- One of two parallel links that carry a lamp's head; it also hides the head's cable.
- Datum: the elbow pivot. The neck pivot is 330 mm along.
- At both pivots it stands between plates 14 mm apart, with a 1 mm friction washer on each side. The washers are 12 mm across, and their 6 mm spigots enter the link from both sides.
- Nylon plugs fill its ends and reach 5 mm inward from each pivot.
- A flat cable, 5.4 x 3.4 mm, enters from below within 30 mm of the elbow pivot and leaves at the top within 20 mm of the neck pivot, through rubber grommets for 8 mm holes.
- Load: 160 N along the link, and 5 N sideways at the neck.
- Indoors, in sight, white. 20,000 a year.

The plates and washers leave 12 mm of width, so I take 12 mm square mild steel tube. Its 0.8 mm wall leaves a 10.4 mm bore for the cable. It is stock material that only needs sawing, drilling in one jig and powder coating.

The pivot holes are the weakest place. Sideways, 5 N x 330 mm on about 74 mm³ gives 22 MPa, and the pull along the bar adds 6 MPa. Mild steel yields at 235.

Those holes are 6.2 mm, so the spigots still pass once the edges are coated. The tube runs 6 mm past each pivot to give the plugs a seat.

The 8 mm cable holes lie at 22 mm in the lower wall and at 319 mm in the upper one. Both are cut through one wall only, and clear of the plugs.

CAD program (FreeCAD, mm):

```python
"""Top bar."""

import FreeCAD as App
import Part
from FreeCAD import Vector

BAR, BAR_WALL, BAR_R, BAR_L, TAIL = 12, 0.8, 1, 330, 6
SPIGOT_HOLE = 6.2
GROMMET_HOLE = 8
TOP_GROMMETS = [(22, -1), (319, 1)]


def rounded_bar(width, radius):
    bar = Part.makeBox(BAR_L + 2 * TAIL, width, width, Vector(-TAIL, -width / 2, -width / 2))
    long_edges = [e for e in bar.Edges if e.Length > width + 1]
    return bar.makeFillet(radius, long_edges)


bore = rounded_bar(BAR - 2 * BAR_WALL, BAR_R - BAR_WALL)
tube = rounded_bar(BAR, BAR_R).cut(bore)

for x in (0, BAR_L):
    spigot = Part.makeCylinder(SPIGOT_HOLE / 2, 2 * BAR, Vector(x, -BAR, 0), Vector(0, 1, 0))
    tube = tube.cut(spigot)

for x, side in TOP_GROMMETS:
    grommet = Part.makeCylinder(GROMMET_HOLE / 2, BAR, Vector(x, 0, 0), Vector(0, 0, side))
    tube = tube.cut(grommet)

result = tube
Part.show(result)
```
